Inside a robot's forearm, a welding-torch cable about 20 mm thick and a 15 mm bundle of motor leads run through the middle of a gearbox. They twist ±190° or more and slide a little. The parts round them spin at up to 2,330 rpm, so the cables need a fixed lining.

It mounts on a lid. From the lid's outer face: a 44 mm bore runs 13 mm in, and four M4 threads, 8 mm deep, lie on a 58 mm circle round it. The spinning parts have a 46 mm bore and reach from 24 to 194 mm; the gearbox ends at 197 mm. Nothing can support the far end. Assume the cables push sideways there with 20 N. No grease reaches this space. Make it for 800 robots a year.

The two bundles need 35 mm side by side, and the spinning bore is 46 mm, so a thin wall has to do everything. I choose 43.8 mm outside and 39 mm inside: 1.1 mm of air to the moving parts, 4 mm of play for the cables and a 2.4 mm wall.

The tube is held only at the lid and stands free for 184 mm. In acetal, 20 N at its tip bends it about 0.2 mm at first. Under a steady push acetal creeps to about half its stiffness, so I count on 0.4 mm, still within the 1.1 mm gap. Acetal also lets the cable jackets slide dry, and does them no harm at an edge as metal might.

It is turned from rod in one piece with a 70 mm flange, 5 mm thick, for the four M4 screws. The mouth opens from 39 to 47 mm over 6 mm, so cables enter without a sharp corner. The far end finishes level with the gearbox.

CAD program (build123d, mm):

```python
"""Guide tube. z = 0 is the flange's free face, 5 mm outside the lid's outer face; z runs through the lid into the gearbox."""

import math
from collections import namedtuple
from build123d import *

FRONT, REAR, LEFT, RIGHT, UP, DOWN = (Vector(v) for v in ((1, 0, 0), (-1, 0, 0), (0, 1, 0), (0, -1, 0), (0, 0, 1), (0, 0, -1)))
ORIGIN = Vector(0, 0, 0)
LEAD_IN = 0.5
EDGE_BREAK = 0.5
BREAK_PAST = 0.3
PITCH = {3: 0.5, 4: 0.7, 5: 0.8, 6: 1, 8: 1.25, 10: 1.5, 12: 1.75, 16: 2, 32: 1.5}
CLEAR = {3: 3.4, 4: 4.5, 5: 5.5, 6: 6.6, 8: 9, 10: 11, 12: 13.5, 16: 18}
GASKET_GAP = 0.85
Bolts = namedtuple("Bolts", "circle count thread start", defaults=(0,))
CASE_REAR = 92
LID_DEEP = 20
J4_OUTPUT = 266
GUIDE_BOLTS = Bolts(58, 4, 4, 45)
WRIST_BORE = 44


def frame(at, way):
    return Plane(Vector(at), x_dir=LEFT if abs(way.X) > 0.9 else FRONT, z_dir=way)


def on(at, way, turn=0):
    """The place of a piece whose z points that way."""
    return frame(at, way).location * Rot(0, 0, turn)


def polar(radius, angle, z=0):
    return Vector(radius * math.cos(math.radians(angle)), radius * math.sin(math.radians(angle)), z)


def ring(bolts, at=ORIGIN, way=UP, turn=0):
    """The points of a bolt ring."""
    return [frame(at, way).from_local_coords(polar(bolts.circle / 2, bolts.start + turn + 360 * k / bolts.count)) for k in range(bolts.count)]


def wrap(circles, inset=0):
    """The outline of a band that runs anticlockwise round circles (x, y, radius); a negative radius is a hollow, 0 a corner."""
    rounds = [(Vector(x, y), r - inset) for x, y, r in circles]
    normals = [math.degrees(math.atan2((b - a).Y, (b - a).X) - math.acos((p - q) / (b - a).length)) for (a, p), (b, q) in zip(rounds, rounds[1:] + rounds[:1])]
    edges = []
    for k, ((a, p), (b, q)) in enumerate(zip(rounds, rounds[1:] + rounds[:1])):
        swing = (normals[k] - normals[k - 1]) % 360 - 360 * (p < 0)
        if p:
            edges.append(Edge.make_three_point_arc(*(a + polar(p, normals[k - 1] + swing * f) for f in (0, 0.5, 1))))
        edges.append(Edge.make_line(a + polar(p, normals[k]), b + polar(q, normals[k])))
    return Wire(edges)


def corners(points):
    """The circles of an anticlockwise polygon whose corners are (x, y) or (x, y, radius)."""
    circles = []
    for a, b, c in zip(points[-1:] + points[:-1], points, points[1:] + points[:1]):
        r, tip = (b[2] if len(b) > 2 else 0), Vector(b[:2])
        u, v = (Vector(a[:2]) - tip).normalized(), (Vector(c[:2]) - tip).normalized()
        centre = tip + (u + v) * (r / abs(u.cross(v).Z)) if r else tip
        circles.append((centre.X, centre.Y, math.copysign(r, v.cross(u).Z)))
    return circles


def slab(circles, plane, depth, inset=0, draft=0, edge=0):
    """An outline extruded from a plane, with draft and a rounded far edge."""
    with BuildPart() as block:
        foot = Face(wrap(circles, inset))
        if draft:
            loft([foot, Pos(0, 0, abs(depth)) * Face(wrap(circles, inset + abs(depth) * math.tan(math.radians(draft))))], ruled=True)
        else:
            extrude(foot, amount=abs(depth), dir=UP)
        if edge:
            fillet(block.faces().sort_by(Axis.Z)[-1].edges(), edge)
    return plane * (block.solid() if depth > 0 else block.solid().mirror(Plane.XY))


def spun(points, at=ORIGIN, way=UP):
    """An anticlockwise section (radius, height, corner radius) revolved about an axis."""
    return on(at, way, 100) * Solid.revolve(Plane.XZ * Face(wrap(corners(points))), 360, Axis.Z)


def rod(at, way, d, long):
    return Solid.make_cylinder(d / 2, long, frame(at, way))


Bore = namedtuple("Bore", "at way d rise cored fit", defaults=(0, False))  # at: middle of its floor; cored: the hole that is there before
Pocket = namedtuple("Pocket", "circles plane way rise inset", defaults=(0,))  # plane: its floor
Drilled = namedtuple("Drilled", "points way d deep reamed", defaults=(False,))
Tapped = namedtuple("Tapped", "points way d deep through fine", defaults=(False, None))  # fine: the pitch, if it isn't the coarse one
Sunk = namedtuple("Sunk", "points way d rise")  # seats for screw heads; points: on their floors
Spigot = namedtuple("Spigot", "at way d rise outer")  # what stands when the face round it is milled down
Behind = namedtuple("Behind", "at way d wide outer")  # the back of a flange, faced with a disc cutter
Rim = namedtuple("Rim", "at way d mouth", defaults=(False,))  # the broken edge of a round face, or of a mouth in it
Border = namedtuple("Border", "circles plane way inset", defaults=(0,))  # the broken edge round a face of any outline


def cutters(f):
    """The room that one feature takes."""
    if isinstance(f, Pocket):
        return [Solid.extrude(f.plane * Face(wrap(f.circles, f.inset)), f.way * f.rise)]
    low = EDGE_BREAK + BREAK_PAST
    if isinstance(f, Border):
        side = f.way.dot(f.plane.z_dir)
        foot = f.plane.offset(-side * low)
        return [slab(f.circles, foot, side * 2 * low, f.inset - 2) - slab(f.circles, foot, side * 3 * low, f.inset - BREAK_PAST, 45)]
    r = f.d / 2
    if isinstance(f, Rim):
        side = -1 if f.mouth else 1
        tip = r + side * BREAK_PAST
        return [spun([(tip, -low), (tip, low), (tip - side * 2 * low, low)][::side], f.at, f.way)]
    if isinstance(f, Bore):
        mouth = [(r, f.rise - LEAD_IN), (r + 2 * LEAD_IN, f.rise + LEAD_IN)] if f.fit else [(r, f.rise)]
        return [spun([(0, 0), (r, 0), *mouth, (0, mouth[-1][1])], f.at, f.way)]
    if isinstance(f, Spigot):
        return [spun([(r, 0), (f.outer / 2, 0), (f.outer / 2, f.rise + LEAD_IN), (r - 2 * LEAD_IN, f.rise + LEAD_IN), (r, f.rise - LEAD_IN)], f.at, f.way)]
    if isinstance(f, Behind):
        return [spun([(r, -f.wide), (f.outer / 2, -f.wide), (f.outer / 2, 0), (r, 0)], f.at, f.way)]
    if isinstance(f, Sunk):
        return [rod(p, f.way, f.d, f.rise) for p in f.points]
    if isinstance(f, Tapped) and not f.through:
        pitch = f.fine or PITCH[f.d]
        core, end = r - pitch / 2, -f.deep - 2 * pitch
        return [spun([(0, end - 0.36 * core), (core, end), (core, -f.deep), (r, -f.deep), (r, 1), (0, 1)], p, f.way) for p in f.points]
    end, tip = -f.deep - 0.5, 0.36 * r * (isinstance(f, Drilled) and not f.reamed)
    return [spun([(0, end - tip), (r, end), (r, 1), (0, 1)], p, f.way) for p in f.points]


def machine(features):
    """Takes faces, bores, pockets and holes off the piece that is being built."""
    if features:
        add([tool for f in features for tool in cutters(f)], mode=Mode.SUBTRACT)


Turned = namedtuple("Turned", "outside inside", defaults=((),))  # steps (diameter, length) or cones (diameter, diameter, length), from z = 0 upward


def contour(steps, sign):
    """The (radius, z) line of a stepped outside (1) or bore (-1), with its edges chamfered."""
    line, z = [], 0
    sizes = [(s[0], s[-2]) for s in steps]
    for k, (*_, long) in enumerate(steps):
        for near, end, way in ((k - 1, z, 1), (k + 1, z + long, -1)):
            d = sizes[k][way < 0]
            drop = sign * (d - sizes[near][way > 0]) / 2 if 0 <= near < len(steps) else 1
            c = LEAD_IN if drop >= 1 and len(steps[k]) == 2 else 0
            line += [(d / 2 - sign * c, end), (d / 2, end + way * c)][::way] if c else [(d / 2, end)]
        z += long
    return line


LID_FACE = CASE_REAR - GASKET_GAP
GUIDE_SEAT = LID_FACE - LID_DEEP - 2
GUIDE_LONG = J4_OUTPUT - GUIDE_SEAT
GUIDE = Turned([(70, 5), (WRIST_BORE - 0.2, GUIDE_LONG)], [(47, 39, 6), (39, GUIDE_LONG - 1)])
GUIDE_CUTS = [Drilled(ring(GUIDE_BOLTS), DOWN, CLEAR[4], 5)]
shape = GUIDE
features = GUIDE_CUTS

outside = contour(shape.outside, 1)
inside = contour(shape.inside, -1) or [(0, 0), (0, outside[-1][1])]
with BuildPart() as piece:
    with BuildSketch(Plane.XZ):
        Polygon(*outside, *inside[::-1], align=None)
    revolve(axis=Axis.Z)
    machine(features)

result = piece.part
```
